- Cover on the standing nozzle stem under a drone's rotor. It keeps spray and dirt from the gap where the stem comes out of the turning hub.
- Stem: a plain 14 mm shank that ends at a 16 mm shoulder. Take that shoulder as datum.
- The hub's flat end face turns 30 mm above the shoulder, at up to 4,500 rpm. The stem leaves it through a 16 mm hole.
- The cover slides on from the shank's upper end before the stem is fitted, and must stay put without turning or creeping up into the hub.
- Below the shoulder, room is needed for a spanner on the stem.
- It carries no load but vibration and rotor wash.
- Sprayed all day with crop chemicals.
- Four on each drone, 4,000 a year.

The gap to cover is a 1 mm ring between a 14 mm shank and a 16 mm hole. A plain turned collar shields it without touching anything that moves.

It is 28.5 mm long and stands on the shoulder, so its top face ends 1.5 mm short of the hub. There it is 32 mm across, twice the hole, with a 1 mm chamfer round the edge, and spray has to travel 7 mm inward through a narrow gap to reach the hole. The lower part steps down to 23 mm, with a groove 3 mm wide under the step.

The bore is 13.9 mm on a 14 mm shank. That press fit holds it against vibration without a screw, and a 0.3 mm chamfer at the lower end starts it on the shank.

Acetal gives enough to be pressed on over that length, machines cleanly from rod and stands the spray. If a knock ever brought it against the hub, it would rub and not seize.

The part in CadQuery (millimetres):

```python
"""Nozzle collar. z runs down the stem: its shoulder lies at z = 139, and the hub's end face at z = 109."""

import cadquery as cq

SPINDLE_END = 77
STEM_STEPS = [(14, SPINDLE_END), (32, 110.5), (23, 128), (16, 139)]  # shank, the collar's two steps and neck: diameter, and where it starts


COLLAR_BORE, COLLAR_GROOVE, COLLAR_GROOVE_W = STEM_STEPS[0][0] - 0.1, 19, 3


def make_nozzle_collar():
    """Pressed down the stem's shank onto its neck; it covers the hub's bore."""
    (wide, z1), (narrow, z2), (_, z3) = [(d / 2, z) for d, z in STEM_STEPS[1:]]
    bore, groove = COLLAR_BORE / 2, COLLAR_GROOVE / 2
    return (
        cq.Workplane("XZ")
        .polyline([
            (bore, z1),
            (wide - 1, z1),
            (wide, z1 + 1),
            (wide, z2 - 1),
            (wide - 1, z2),
            (groove, z2),
            (groove, z2 + COLLAR_GROOVE_W),
            (narrow, z2 + COLLAR_GROOVE_W),
            (narrow, z3),
            (bore + 0.3, z3),
            (bore, z3 - 0.3),
        ])
        .close()
        .revolve(360, (0, 0, 0), (0, 1, 0))
    )


result = make_nozzle_collar()
```
